At the stern of an underwater vehicle's dry hull, this cap closes a flange of 175 mm outside and 132 mm bore, whose face holds a 140 × 2.5 O-ring and eight M3 threads evenly spaced on a 163 mm circle, the first 22.5 degrees from the level. It carries eleven M10 fittings (hexagon 15.9, inside nut 16 across flats, O-ring 10 × 1.5) and, near its middle, one M16 fitting (hexagon 31.75, inside nut 24, O-ring 16 × 2), all sealed under their heads and tightened by spanner. Outside pressure reaches 0.3 MPa in chlorinated water; 20 caps are made a year.

I turn the cap from 6061-T6, drill it and anodise it. It is 8 mm thick at the rim, and a 2 mm pilot of 131.8 centres it in the flange's bore and thickens the loaded middle to 10.

Nine M10 holes stand every 40 degrees on a 52 mm radius. Their centres are 35.6 apart, which leaves 17 mm between hexagon corners for a spanner, and the nuts inside clear the flange's bore by nearly 5. The M16 hole sits 16 below the centre, with the last two M10 holes 19 above it.

Each fitting's hole has a counterbore for its O-ring: 13.8 × 1.2 and 21.1 × 1.6, for 20% squeeze. The hexagon then lands metal to metal.

At the M16 seat 8.4 mm remains. As a plate resting on the bore's edge it sees 1.24 × 0.3 × (66/8.4)² = 23 MPa; doubled for the hole, 46 MPa, far below yield.

The part in FreeCAD (millimetres):

```python
"""Rear cap."""

import FreeCAD as App
import Part
from FreeCAD import Vector
from math import cos, radians, sin

CLEAR = {2: 2.4, 2.2: 2.5, 2.5: 2.9, 3: 3.4, 4: 4.5, 5: 5.5, 6: 6.6}  # clearance holes
HULL_D = 175
FLANGE_BORE = 132
RIM_R = 81.5
RIM_SCREWS = 8
CAP_T, CAP_PILOT, CAP_PLAY, EDGE = 8, 2, 0.2, 0.5
PENETRATOR = (10, 15.875, 7, 14, 24, 6.2, 10.5, 21, 1.5)
GLAND = (16, 31.75, 12, 30, 36, 10, 18, 32, 2)
RING_SQUEEZE, RING_ROOM = 0.2, 1.27  # a fitting's O-ring seat, in cords
PORT_R, GLAND_AT, SENSOR_AT, VENT_AT = 52, (0, -16), (-12, 19), (12, 19)
*PORTS, SPARE_AT = [(PORT_R * cos(radians(130 + 40 * k)), PORT_R * sin(radians(130 + 40 * k))) for k in range(9)]  # from port of the top round to the top, which is kept for a tool


def section(points):
    """A half section through (radius, z) points, to be revolved about z."""
    corners = [Vector(r, 0, z) for r, z in points]
    return Part.Face(Part.makePolygon(corners + corners[:1]))


def rim_spots():
    angles = [radians((k + 0.5) * 360 / RIM_SCREWS) for k in range(RIM_SCREWS)]
    return [(RIM_R * cos(a), RIM_R * sin(a)) for a in angles]


def cap_holes():
    """Place, hole, and the O-ring's seat (diameter, depth) of each fitting."""
    fittings = [(place, PENETRATOR) for place in (*PORTS, SENSOR_AT, VENT_AT, SPARE_AT)] + [(GLAND_AT, GLAND)]
    return [(place, kind[0] + 0.2, round(kind[0] + 2 * RING_ROOM * kind[-1], 1), kind[-1] * (1 - RING_SQUEEZE)) for place, kind in fittings]


def through_hole(x, y, diameter):
    return Part.makeCylinder(diameter / 2, CAP_T + CAP_PILOT + 2, Vector(x, y, -CAP_PILOT - 1))


pilot = (FLANGE_BORE - CAP_PLAY) / 2
cap = section([(0, -CAP_PILOT), (pilot - EDGE, -CAP_PILOT), (pilot, EDGE - CAP_PILOT), (pilot, 0), (HULL_D / 2 - EDGE, 0),
               (HULL_D / 2, EDGE), (HULL_D / 2, CAP_T - 1), (HULL_D / 2 - 1, CAP_T), (0, CAP_T)]).revolve(Vector(0, 0, 0), Vector(0, 0, 1), 360)
for x, y in rim_spots():
    cap = cap.cut(through_hole(x, y, CLEAR[3]))
for (x, y), hole, seat, depth in cap_holes():
    cap = cap.cut(through_hole(x, y, hole))
    cap = cap.cut(Part.makeCylinder(seat / 2, depth + 1, Vector(x, y, CAP_T - depth)))

result = cap
Part.show(result)
```
